- A fixed axle that carries a cart's drive wheel, so that the gearbox behind it carries no weight.
- Distances run outward from the gearbox's flange.
- Support wall from 0 to 6 mm, bored 25; the gearbox's own pilot fills the first 2.5 mm. Four M4 screws on a 32 mm circle pass through into the gearbox.
- The 10 mm drive shaft turns through the middle and must not touch.
- Wheel: two bearings, 20 × 32 × 7, the first starting at 16 mm, with 9 mm between them. Their inner rings stand still and must slide on for service.
- The hub's back face turns at 14 mm, with a 29 mm opening; a driving cap closes the wheel at 44 mm.
- Load 392 N at 29 mm, in damp air.
- Six a year.

Pilot and bearing seat must share one axis, so I turn the piece from 303 stainless bar in a single chucking and part it off. Stainless also suits the damp.

A 24.97 mm pilot enters the wall by 3 mm, and a 44 × 4 mm flange takes the four screws. A 23 mm shoulder then runs through the hub's 29 mm opening to 16 mm, where the first inner ring stops. The seat is 19.985 mm, a sliding fit, and a circlip groove at 39 mm holds both bearings.

The 13 mm bore leaves 1.5 mm all round the shaft. At the shoulder the load's lever is 13 mm: 392 × 13 / 645 mm³ = 8 MPa, so the hollow section has ample strength. The axle ends at 42 mm, 2 mm short of the cap.

The model, in build123d:

```python
"""Stub axle."""

import math
from build123d import *

WHEEL_W = 30
TRACK = 250
GEAR_X = 96  # the gearbox's flange; lengths of the drive run outward from it
GEAR_PILOT = 25
GEAR_PCD = 32
BRACKET = (40, 60, 6, 60)  # foot, upright, wall, length
STUB_FLANGE, STUB_FLANGE_T, STUB_SHOULDER, STUB_BORE, STUB_PILOT_L = 44, 4, 23, 13, 3
BEARING = (20, 32, 7)  # 6804
HUB_LIP_T = 2
SPACER_L = 9
HUB_S = TRACK / 2 - GEAR_X - WHEEL_W / 2
BEARING_S = HUB_S + HUB_LIP_T
CLIP_S = BEARING_S + 2 * BEARING[2] + SPACER_L
CLIP_GROOVE, CLIP_SLOT, STUB_END = 19, 1.3, CLIP_S + 3  # DIN 471, 20 x 1.2
CLEARANCE = {2.5: 2.9, 3: 3.4, 4: 4.5, 5: 5.5, 6: 6.6, 8: 9}
X, Y, Z = Vector(1, 0, 0), Vector(0, 1, 0), Vector(0, 0, 1)
SIDES = (-1, 1)
UPWARD = (Align.CENTER, Align.CENTER, Align.MIN)


def at(point, along=Z, x=None):
    """A place at point, with its z along the given way."""
    along = Vector(along).normalized()
    return Location(Plane(Vector(point), x_dir=x or (Y if abs(along.X) > 0.99 else X - along * along.X), z_dir=along))


def grid(a, b):
    return [(i * a / 2, j * b / 2) for i in SIDES for j in SIDES]


def bolt_circle(d):
    return grid(d / math.sqrt(2), d / math.sqrt(2))


def outline(corners, plane=Plane.XY):
    """A sketch through corners (u, v) or (u, v, radius)."""
    with BuildSketch(plane) as sketch:
        Polygon(*[c[:2] for c in corners], align=None)
        for c in corners:
            if len(c) > 2 and c[2]:
                fillet(sketch.vertices().sort_by_distance((c[0], c[1], 0))[0], c[2])
    return sketch.sketch


def holes(points, along, d, depth, **how):
    """Drilled holes, from their mouths along the given way."""
    return [dict(at=Vector(p), along=Vector(along), d=d, depth=depth, **how) for p in points]


def drill(table):
    """Cuts a table of holes into the piece in hand."""
    for hole in table:
        with Locations(at(hole["at"], hole["along"])):
            Cylinder(hole["d"] / 2, hole["depth"], align=UPWARD, mode=Mode.SUBTRACT)
            if "tap" in hole:
                Cylinder(hole["tap"] / 2, hole["tap_depth"], align=UPWARD, mode=Mode.SUBTRACT)
            if "countersink" in hole:
                Cone(hole["countersink"] / 2, hole["d"] / 2, (hole["countersink"] - hole["d"]) / 2, align=UPWARD, mode=Mode.SUBTRACT)


STUB_FACE = BRACKET[2] + STUB_FLANGE_T
STUB_PILOT, STUB_SEAT, LEAD_IN = GEAR_PILOT - 0.03, BEARING[0] - 0.015, 0.5  # g6: the standing inner rings slide on
STUB_HOLES = holes([(x, y, STUB_FACE) for x, y in bolt_circle(GEAR_PCD)], -Z, CLEARANCE[4], STUB_FLANGE_T)

bore, pilot, seat, start = STUB_BORE / 2, STUB_PILOT / 2, STUB_SEAT / 2, BRACKET[2] - STUB_PILOT_L
with BuildPart() as stub:
    revolve(outline([(bore, start), (pilot - LEAD_IN, start), (pilot, start + LEAD_IN), (pilot, BRACKET[2]), (STUB_FLANGE / 2, BRACKET[2]), (STUB_FLANGE / 2, STUB_FACE), (STUB_SHOULDER / 2, STUB_FACE),
                     (STUB_SHOULDER / 2, BEARING_S), (seat, BEARING_S), (seat, STUB_END - LEAD_IN), (seat - LEAD_IN, STUB_END), (bore, STUB_END)], Plane.XZ), Axis.Z)
    with BuildSketch(Plane.XY.offset(CLIP_S)):  # circlip groove
        Circle(BEARING[0])
        Circle(CLIP_GROOVE / 2, mode=Mode.SUBTRACT)
    extrude(amount=CLIP_SLOT, mode=Mode.SUBTRACT)
    drill(STUB_HOLES)

result = stub.part
```
